Between the motor and the greased gear of a robot joint sits a piece that holds the shaft's located bearing. Distances are mm forward from the housing's front face.

The housing has a 91 bore, 6 deep, six M3 threads on PCD 103 from 0°, and a raised ring of 113 bore round them. The bearing, 40 × 52 × 7, lies from −2 to 5. It sees 144 N of thrust either way, and its axis must not shift in the housing. A steel retainer, 69 across and 2.5 thick, clamps it from behind by four M3 on PCD 60 from 45°. A snap ring 43 across turns at 5 to 6.5. The shaft seal, 52 × 5, lies from 8 to 13.

The winding begins at −5.5. Forward, the gear leaves 3.4 mm of depth outside 80 diameter, and 15 mm inside it. No grease may pass to the motor. We build 1,000 a year.

An axis that must not shift rules out a sliding fit. The spigot is 91.02 mm for the 91 mm bore and goes into the warmed housing: at 40 K the aluminium bore opens by about 0.08 mm. The carrier is turned from 6061-T6 too, so the grip stays the same when both warm up.

A disc of 112 × 2.5 mm fits inside the raised ring and stays 0.9 mm clear of the gear. Its six screws are countersunk, because there is no depth for heads.

The hub, 68 mm across, reaches forward to 13 in the gear's open barrel. Bearing and seal sit back to back in it, parted by a 3 mm lip. The lip takes forward thrust, and its 48.5 mm bore clears the snap ring.

The retainer's floor lies 0.17 mm below the rear face of a bearing ring of nominal width, so that the screws clamp the ring and not the floor. The standard tolerance lets the ring be 0.12 mm narrower, and then it still stands 0.05 mm proud. With a floor only 0.05 mm down, such a ring would lie 0.07 mm below it and be loose. An O-ring groove in the spigot stops the grease.

CAD program (build123d, mm):

```python
"""Bearing carrier. Closes the motor toward the gear, and holds the located bearing and the shaft seal

The housing's front face is at z = -9, and forward is toward -z.
"""

from math import cos, radians, sin
from build123d import *

EDGE, LEAD = 0.3, 0.5  # broken edge, lead-in chamfer
CARRIER_GRIP = 0.02
PITCH = {2: 0.4, 2.5: 0.45, 3: 0.5, 4: 0.7, 5: 0.8, 24: 1}
CLEAR = {2: 2.4, 2.5: 2.7, 3: 3.4, 4: 4.5, 5: 5.5}
SUNK_HEAD, SUNK_BELOW = 2.24, 0.1  # ISO 10642: head in diameters, and its depth under the face
FLANGE_T = 9
DIAGONALS = [45 + 90 * k for k in range(4)]
BEARING_D = 52
BEARING_W = 7
FRONT_BEARING_Z = -14
RETAINER_D = 69
RETAINER_PCD = 60
RETAINER_NIP = 0.17  # for a ring of nominal width; one 0.12 narrower, as the tolerance allows, still stands 0.05 proud
SEAL_W, SHAFT_SEAL_Z = 5, -22
CORD_DEPTH = 1.15
CORD_SLOT = 2
MOUTH_D = 91
CARRIER_D, CARRIER_T, CARRIER_Z, CARRIER_HUB_D, CARRIER_LIP_D = 112, 2.5, -4, 68, 48.5
CARRIER_PCD, CARRIER_SCREWS, CARRIER_ORING_Z = 103, 6, -6.3
CARRIER_TAP = 6.4
UP = (Align.CENTER, Align.CENTER, Align.MIN)
DOWN = (Align.CENTER, Align.CENTER, Align.MAX)


def polar(r, angle):
    return r * cos(radians(angle)), r * sin(radians(angle))


def circle_of(pcd, angles, turn=0):
    return [polar(pcd / 2, a + turn) for a in angles]


def evenly(count):
    return [k * 360 / count for k in range(count)]


def chamfered(corners):
    """(diameter, z) points of a turned outline; a third number chamfers that corner."""
    points = []
    for k, (d, z, *size) in enumerate(corners):
        if not size:
            points.append((d, z))
            continue
        for other in (corners[k - 1], corners[(k + 1) % len(corners)]):
            way = Vector((other[0] - d) / 2, other[1] - z).normalized() * size[0]
            points.append((d + 2 * way.X, z + way.Y))
    return points


def half_section(corners):
    with BuildSketch(Plane.XZ) as section:
        with BuildLine():
            Polyline([(d / 2, z) for d, z in chamfered(corners)], close=True)
        make_face()
    return section.sketch


def ring_section(bore, outside, z0, z1):
    return half_section([(bore, z0), (outside, z0), (outside, z1), (bore, z1)])


def drill(points, z, d, depth):
    """Holes from station z, toward the front if depth is positive."""
    with Locations([(x, y, z) for x, y in points]):
        Cylinder(d / 2, abs(depth), align=DOWN if depth > 0 else UP, mode=Mode.SUBTRACT)


def tap_drill_depth(m, depth):
    return depth + 2 * PITCH[m] * (1 if depth > 0 else -1)


def tap(points, z, m, depth):
    drill(points, z, m, depth)
    drill(points, z, m - PITCH[m], tap_drill_depth(m, depth))


def sink_diameter(m):
    return SUNK_HEAD * m + 2 * SUNK_BELOW


def countersink(points, z, m, depth):
    """Clearance holes for ISO 10642 screws that come from the front."""
    drill(points, z, CLEAR[m], -depth)
    with Locations([(x, y, z) for x, y in points]):
        Cone(sink_diameter(m) / 2, CLEAR[m] / 2, (sink_diameter(m) - CLEAR[m]) / 2, align=UP, mode=Mode.SUBTRACT)


CARRIER_HOLES = circle_of(CARRIER_PCD, evenly(CARRIER_SCREWS))
RETAINER_HOLES = circle_of(RETAINER_PCD, DIAGONALS)
CARRIER_FACE_Z, RETAINER_Z = -FLANGE_T - CARRIER_T, FRONT_BEARING_Z + BEARING_W
RETAINER_FLOOR_Z, RETAINER_ROOM_D = RETAINER_Z - RETAINER_NIP, RETAINER_D + 1
CARRIER = [
    (RETAINER_ROOM_D, CARRIER_Z, EDGE), (MOUTH_D + CARRIER_GRIP, CARRIER_Z, LEAD), (MOUTH_D + CARRIER_GRIP, -FLANGE_T), (CARRIER_D, -FLANGE_T, EDGE),
    (CARRIER_D, CARRIER_FACE_Z, EDGE), (CARRIER_HUB_D, CARRIER_FACE_Z), (CARRIER_HUB_D, SHAFT_SEAL_Z, LEAD), (BEARING_D, SHAFT_SEAL_Z, LEAD),
    (BEARING_D, SHAFT_SEAL_Z + SEAL_W), (CARRIER_LIP_D, SHAFT_SEAL_Z + SEAL_W), (CARRIER_LIP_D, FRONT_BEARING_Z), (BEARING_D, FRONT_BEARING_Z),
    (BEARING_D, RETAINER_FLOOR_Z, EDGE), (RETAINER_ROOM_D, RETAINER_FLOOR_Z)]

with BuildPart() as carrier:
    revolve(half_section(CARRIER), Axis.Z)
    revolve(ring_section(MOUTH_D - 2 * CORD_DEPTH, CARRIER_D, CARRIER_ORING_Z - CORD_SLOT / 2, CARRIER_ORING_Z + CORD_SLOT / 2), Axis.Z, mode=Mode.SUBTRACT)
    countersink(CARRIER_HOLES, CARRIER_FACE_Z, 3, CARRIER_T)
    tap(RETAINER_HOLES, RETAINER_FLOOR_Z, 3, CARRIER_TAP)

result = carrier.part
```
